An infrared lamp in a wall sensor must shine outward only; any light leaking back or sideways blinds the receiver next to it. Design what encloses it.

Datum is the front of the lamp's flange, z outward along its axis. The flange is 3.8 mm across and 1 mm thick, the body 3 mm, and the rounded tip is at z = 4.2. Behind, two leads 2.54 mm apart turn down 3.6 mm from the datum; the space round them will be filled with opaque potting. The housing's wall lies from z = 2 to 3, with a 5.1 mm hole that is split along the axis, so parts can be laid in. Outside it is a 6.6 mm recess, 0.7 mm deep, then open air. A circuit board's top face is 2.9 mm below the axis. Make it for 400,000 lamps a year.

Black ABS, at least 0.9 mm thick round the lamp and coloured with carbon black, as some black dyes pass infrared, keeps the light in, and a turned shape moulds easily with a core pin from each end.

The split hole allows a groove: a 4.9 mm neck, 1.1 mm long, takes the 1 mm wall between a collar and a head. Light then has no straight way out past the wall, and the sleeve can't move along its axis. The collar is 5.7 mm across, which just clears the board, by about 0.05 mm.

At the back a 3.85 mm well takes the flange and leaves 1.2 mm behind it for potting, which closes the last opening and glues the sleeve to the lamp.

The 6.4 mm head ends at z = 6.2, so the lamp's tip sits 2 mm inside and is shaded from the side. The bore widens from 3 to 4.4 mm toward the mouth to let the beam spread.

The model, in build123d:

```python
"""Emitter sleeve. Along z from the emitter's flange, which it encloses. Its head and its collar lie on either side of the housing's wall."""

from build123d import *

PLAY = 0.2  # between mouldings that slide or nest
TURRET_ROOM = 13.2
BARREL_D = 6.4
BARREL_SEAT = 14.2
BARREL_END = 17.4
BARREL_NECK = 4.9
EMITTER_R = 10.2
SEAL_D, SEAL_T = 3.85, 1.2  # the sleeve's well behind the emitter's flange


def turned(profile, axis=Axis.Z):
    """Adds the ring or disc whose half section is the profile (x, z)."""
    add(Solid.revolve(Face(Wire.make_polygon([(x, 0, z) for x, z in profile])), 360, axis))


collar, seat, end = (r - EMITTER_R - 1 for r in (TURRET_ROOM - PLAY / 2, BARREL_SEAT, BARREL_END))
neck, well, back, bore = BARREL_NECK / 2, SEAL_D / 2, -1 - SEAL_T, 1.52
with BuildPart() as sleeve:
    turned([(well + 0.02, back), (well + 0.92, back), (well + 0.92, collar), (neck, collar), (neck, seat), (BARREL_D / 2, seat), (BARREL_D / 2 - 0.05, end - 0.3), (BARREL_D / 2 - 0.3, end), (2.2, end), (bore, seat), (bore, 0.2), (bore + 0.2, 0), (well, 0)])

result = sleeve.part
```
